Each bucket of a swing-out centrifuge hangs in one of these and swings with it from upright to level. The datum is the point where the pivot line crosses the bucket's axis.

The bucket's body needs a 57.5 mm bore (H8, finished), and its flat collar rests 12 mm above the pivots. A slotted spring pin, 4 × 5 mm, stands 1 mm into the bore to stop the bucket turning. It sits 7 mm above the pivots, on the hub side, square to the pivot line.

Two fixed steel journals, 10.95 mm in diameter, reach in from either side to 29.2 mm from the centre. Their pins are put in from inside the ring, through its pivot bores, once it stands between the yoke's faces. The yoke's faces are 68.8 mm apart, with a 0.3 mm shim on each; some end play must remain at top speed, when two full and two empty buckets draw a face in by 0.25 mm. Pivot play should be about 0.05 mm.

At 4,500 rpm the pull along the bucket's axis is 9.4 kN, shared by the two journals. The joint is greased, washed and steam sterilised. Quantity: 2,400 a year.

The two shims leave 68.2 mm, and a 67.5 mm outside diameter keeps 0.35 mm of play a side, or 0.1 mm where a face is drawn in. With the bucket's bore that gives a 5 mm wall, so the strength has to come from height and material: 7075-T6, turned from tube.

The ring is 24 mm high, even about the pivots, which leaves 6.5 mm of metal above and below each 11 mm pivot bore. Loaded evenly by the collar, it bends over a pivot at 9,390 × 31/(2π)/432 = 107 MPa. Local bending over the journal may raise that to about 295 MPa, still to be tested, against a yield near 500. Bearing pressure averages about 100 MPa.

Both pivot bores are reamed in one pass, so they line up. Hard anodising gives a wearing surface but closes a bore by 0.03 mm, so the bucket and pivot bores are cut that much large. The key's 4 mm hole goes through the hub-side wall only.

The part in build123d (millimetres):

```python
"""Ring. The pivots lie along y; the hub is toward -x."""

from build123d import *

EDGE = 0.5
COAT = 0.03  # by which hard anodising closes a bore; all sizes are those before it
RING_D, RING_BORE, RING_H = 67.5, 57.5 + COAT, 24
JOURNAL_HOLE_D = 11 + COAT
KEY_D = 4
KEY_Z = 7  # above the pivots

with BuildPart() as ring:
    Cylinder(RING_D / 2, RING_H)
    Hole(RING_BORE / 2)
    chamfer(ring.edges().filter_by(GeomType.CIRCLE), EDGE)
    with Locations(Rot(X=90)):
        Hole(JOURNAL_HOLE_D / 2)
    with BuildSketch(Plane.YZ), Locations((0, KEY_Z)):
        Circle(KEY_D / 2)
    extrude(amount=-RING_D, mode=Mode.SUBTRACT)

result = ring.part
```
